- Sits between two zinc drums at a lamp's wrist, 6 mm apart. It must stay with the arm's drum, and let the head's drum turn and hold by friction.
- Datum: the pivot's axis, an M5 screw that clamps the stack with 325 N.
- Each drum is Ø28, hollow from radius 4 to 11.5 and 7 mm deep, with one block 36° wide. Its face is relieved inside radius 12.2.
- Seen from the head's side, the head's block at mid travel lies 115.5° clockwise of the arm's block. It must swing 55° each way and stop.
- The head's weight needs well under 1 N m. A hand can put 2.6 N m on a stop.
- Two 1.2 mm leads cross the plate inside the hollows.
- Dry, unlubricated; 50,000 wanted yearly.

If the plate itself is the friction material, the joint needs no separate rings. It is moulded in glass-filled nylon, PA6-GF30, parted round its middle.

- Rims on both faces bring it to the full 6 mm; the web between is 3 mm, which keeps the walls even. The drum bears from radius 12.2 to 13.9, so 325 N gives 2.3 MPa, and about 1.06 N m at a friction of 0.25.
- On the arm's side two pegs shut the drum's block in with 0.7° of play at each side, so slip happens only on the head's side.
- On that side two more pegs stand 146° apart: 110° of travel plus the 36° block. Each is 35° wide and rises 5.5 mm from the web, 4 mm of it past the rim. At 2.6 N m one takes about 335 N. That is 11 MPa in shear on 32 mm², but the load acts about 3.7 mm above the web, and 1.24 N m on a section modulus of 20.7 mm³ makes about 60 MPa in bending at the root. Moist PA6-GF30 breaks at about 100 MPa, so the peg holds.
- A Ø4 hole at radius 7.75 passes the leads, outside the sweep of the head's block.

CAD program (CadQuery, mm):

```python
"""Wrist plate."""

from math import cos, radians, sin, tan
import cadquery as cq

CORE_DRAFT = 2
UPPER_ANGLE = 145.5
NECK_ANGLE = 210
WRIST_RANGE = (-55, 55)
DRUM_R = 14
CAVITY_R, BOSS_R = 11.5, 4
BLOCK_ANGLE, PEG_ANGLE, PEG_H, PEG_PLAY = 36, 35, 4, 0.4
KEYED = (-0.7, 0.7)  # pegs that shut a drum's block in
PLATE_T = 6
WEB_T = 3
LEAD_HOLE, LEAD_R = 4, (CAVITY_R + BOSS_R) / 2
WRIST_PASS = (LEAD_R, 245)
PIVOT_HOLE = 5.2


def polar(r, angle):
    return r * cos(radians(angle)), r * sin(radians(angle))


def sector(inner, outer, start, angle):
    """A drafted peg on the front of the web."""
    middle, end = start + angle / 2, start + angle
    return (
        cq.Workplane("XY", origin=(0, 0, WEB_T / 2))
        .moveTo(*polar(inner, start))
        .lineTo(*polar(outer, start))
        .threePointArc(polar(outer, middle), polar(outer, end))
        .lineTo(*polar(inner, end))
        .threePointArc(polar(inner, middle), polar(inner, start))
        .close()
        .extrude((PLATE_T - WEB_T) / 2 + PEG_H, taper=CORE_DRAFT)
    )


def pegs(stem, travel):
    """Two pegs that a drum's block meets at the ends of its travel."""
    block, size = stem + 180, (BOSS_R + PEG_PLAY, CAVITY_R - PEG_PLAY)
    first = sector(*size, block + travel[0] - BLOCK_ANGLE / 2 - PEG_ANGLE, PEG_ANGLE)
    second = sector(*size, block + travel[1] + BLOCK_ANGLE / 2, PEG_ANGLE)
    return first.union(second)


# half section of the web and its rim, from the pivot hole out to the parting plane
rim_draft = (PLATE_T - WEB_T) / 2 * tan(radians(CORE_DRAFT))
rim_outer, rim_inner = DRUM_R - 0.1, CAVITY_R - 1
section = [
    (PIVOT_HOLE / 2, WEB_T / 2),
    (rim_inner, WEB_T / 2),
    (rim_inner + rim_draft, PLATE_T / 2),
    (rim_outer - rim_draft, PLATE_T / 2),
    (rim_outer, WEB_T / 2),
    (DRUM_R - WEB_T / 2 * tan(radians(1)), WEB_T / 2),
]

plate = (
    cq.Workplane("XZ")
    .polyline(section + [(DRUM_R, 0)] + [(r, -z) for r, z in reversed(section)])
    .close()
    .revolve(360, (0, 0, 0), (0, 1, 0))
)

lead = cq.Workplane("XY").center(*polar(*WRIST_PASS)).circle(LEAD_HOLE / 2).extrude(PLATE_T, both=True)

result = (
    plate
    .union(pegs(NECK_ANGLE, WRIST_RANGE))
    .union(pegs(UPPER_ANGLE + 180, KEYED).mirror("XY"))
    .cut(lead)
)
```
